- Pump cylinder of a toy that moves its mouth by water. The child should see the water. 100,000 a year.
- Datum: the swing axis, x = 0, with the piston toward +x.
- Swings on two fixed pin noses, 3.8 mm diameter and 2.9 mm long, which point inward from faces 12.4 mm apart.
- Piston seal: rubber cup, body 6.0 mm, free lip 6.8 mm. Its front travels from x = 5.1 to 23.8.
- Piston rod: guide flanges of 6.1 mm, the outermost reaching x = 35.9.
- End cap: 10.6 mm inside. It has two windows 3 mm wide, in line with the swing axis, that reach 3.0 mm back from the barrel's end.
- Outlet at the rear, for a silicone tube of 2 mm bore and 4 mm outside.
- Pressure up to 3 bar, which is 9.7 N on the piston.

Visible water calls for a clear plastic. SAN is clear, stiff and cheap to mould, but brittle, so every fit here is loose or lets the other piece give. The swing sockets are 4.0 mm on 3.8 mm noses.

The seal sets a 6.4 mm bore: its lip is squeezed by 0.2 mm all round and its body stays clear. The bore's floor at x = 4.5 leaves 0.6 mm beyond the stroke. The barrel ends at x = 37, and a flared last millimetre lets the lip in without cutting it.

Outside, 10.4 mm fits the cap and leaves a 2 mm wall. At 3 bar the hoop stress is 0.3 × (10.4² + 6.4²)/(10.4² − 6.4²) = 0.7 MPa, which is very little. Two lugs, 0.42 mm high, catch the cap's windows.

The 3 mm nozzle stretches the tube, and a 0.25 mm barb holds it. The mould parts along the axis, and two slides form the bore and the outlet passage.

CAD program (CadQuery, mm):

```python
"""Driving barrel. Its sockets run loose on the trunnion pins."""

import math
import cadquery as cq

HOLE = 4
BOSS_D = 6.6
LEAD_IN = 0.3
GRIP = 2.9
PLAY = 0.2
DRAFT = 1
WALL = 1.5

BARREL_D, BARREL_L, BARREL_FLOOR, NOZZLE_D, NOZZLE_L, PASSAGE = 10.4, 37, 4.5, 3, 10, 1.3
BORE = 6.4
CAP_END = 1.3
CAP_LUG = 0.42
NOZZLE_BARB = 0.25
TOWER_BOSS_W = 6.2


def turned(profile, axis="X"):
    """Revolves a half section: (r, z) about Z, or (x, r) about X."""
    plane, end = ("XZ", (0, 1, 0)) if axis == "Z" else ("XY", (1, 0, 0))
    return cq.Workplane(plane).polyline(profile).close().revolve(360, (0, 0, 0), end)


def barrel():
    """Along +x from its trunnion, nozzle behind; two lugs catch the cap."""
    r, n = BARREL_D / 2, NOZZLE_D / 2
    body = turned([(-NOZZLE_L, 0), (BARREL_L, 0), (BARREL_L, r), (BARREL_FLOOR - WALL, r), (1.5, 2.6), (-3.2, 2.6), (-3.8, n),
                   (2.2 - NOZZLE_L, n), (2 - NOZZLE_L, n + NOZZLE_BARB), (-NOZZLE_L, n)])
    catch = BARREL_L + CAP_END - 4.2
    ring = turned([(catch, r - 0.5), (catch + 2.4, r - 0.5), (catch + 2.4, r - 0.1), (catch + 0.4, r + CAP_LUG), (catch, r + CAP_LUG)])
    lugs = ring.intersect(cq.Workplane("XY").box(2 * BARREL_L, 2 * 1.3, 2 * BARREL_D))
    return body.union(lugs)


def boss(height):
    """A round boss of diameter BOSS_D at z = 0 that narrows toward its end."""
    r = BOSS_D / 2
    return turned([(0, 0), (r, 0), (r - height * math.tan(math.radians(DRAFT)), height), (0, height)], "Z")


def socket(mouth):
    """A blind round hole in a boss: a chamfer, a seat, and a taper down to the floor."""
    r, end = HOLE / 2, mouth - GRIP
    return turned([(0, mouth), (r + LEAD_IN, mouth), (r, mouth - LEAD_IN), (r, end + 0.3), (r - 0.1, end), (0, end)], "Z")


def waterway():
    """The room inside a barrel: the bore with its lead-in for the seal's lip, and the passage to the nozzle."""
    r = BORE / 2
    return turned([(-NOZZLE_L - 1, 0), (BARREL_L + 1, 0), (BARREL_L + 1, r + 0.5), (BARREL_L, r + 0.5), (BARREL_L - 1, r),
                   (BARREL_FLOOR, r), (BARREL_FLOOR, 1.1), (-3, 1), (-3, PASSAGE / 2 - 0.05), (-NOZZLE_L - 1, PASSAGE / 2 + 0.03)])


trunnion = boss(TOWER_BOSS_W - PLAY)
seat = socket(TOWER_BOSS_W - PLAY)

result = (
    barrel()
    .union(trunnion)
    .union(trunnion.mirror("XY"))
    .cut(seat)
    .cut(seat.mirror("XY"))
    .cut(waterway())
)
```
